A toy robot's brow is a white ledge across its face, 4 mm thick, built from two of these plies with the second turned over on the first, so 100,000 are needed a year. The face is a 2 mm plate with an opening for each ply, 5 mm long and 1.8 mm high, centred 4 mm from the middle, on the right for the lower ply and on the left for the upper; the side walls are 34 mm apart and stand 3 mm in front of the face, and loose pen caps lie 0.2 mm behind it. A child pushes the plies in from the front without glue, and they carry no load beyond that.

The ledge has to be white and 4 mm thick. White-cored card has a white cut edge, so two 2 mm plies give the brow as cut. A steel-rule die cuts them, and one shape serves for both.

Each ply is a strip of 34 x 3 mm. It fills the space between the walls and ends level with their front edges. The two front corners have a 1 mm radius.

One tab, 5 mm wide, sits 4 mm off the middle. When the second ply is turned over, its tab falls on the other side, which leaves 3 mm sideways between the two openings. A single wide opening would cut the face more deeply.

The tab is 2 mm long, as thick as the face, so it ends flush and can't touch the caps. Its tip tapers by 0.8 mm to find the opening, and the 1.8 mm height grips it.

The part in CadQuery (millimetres):

```python
"""Head top. One ply of the ledge across the face. Its cut edge is the white brow; y runs back from the face, and its tab ends flush inside, clear of the pen caps."""

import cadquery as cq

BOARD = 2
LEAD_IN = 0.8  # at the tip of the tab
WEB_LEAST = 3  # of board beside a slot
HEAD_W = 34
HEAD_CORNER_R = 1
BROW_OUT = WEB_LEAST  # the brow and the sides' front edges stand this far before the face
BROW_TAB = 5
BROW_TAB_X = (BROW_TAB + WEB_LEAST) / 2


def tab(width, length=BOARD):
    """A tab with a tapered tip; its root is at the origin and it points along -y."""
    half = width / 2
    side = [(half, 0), (half, LEAD_IN - length), (half - LEAD_IN, -length)]
    points = [(-x, y) for x, y in side] + side[::-1]
    return cq.Workplane("XY").polyline(points).close().extrude(BOARD)


tongue = tab(BROW_TAB).rotate((0, 0, 0), (0, 0, 1), 180).translate((BROW_TAB_X, 0, 0))
top = (
    cq.Workplane("XY", origin=(0, -BROW_OUT, 0))
    .box(HEAD_W, BROW_OUT, BOARD, centered=(True, False, False))
    .edges("|Z")
    .edges("<Y")
    .fillet(HEAD_CORNER_R)
    .union(tongue)
)

result = top
```
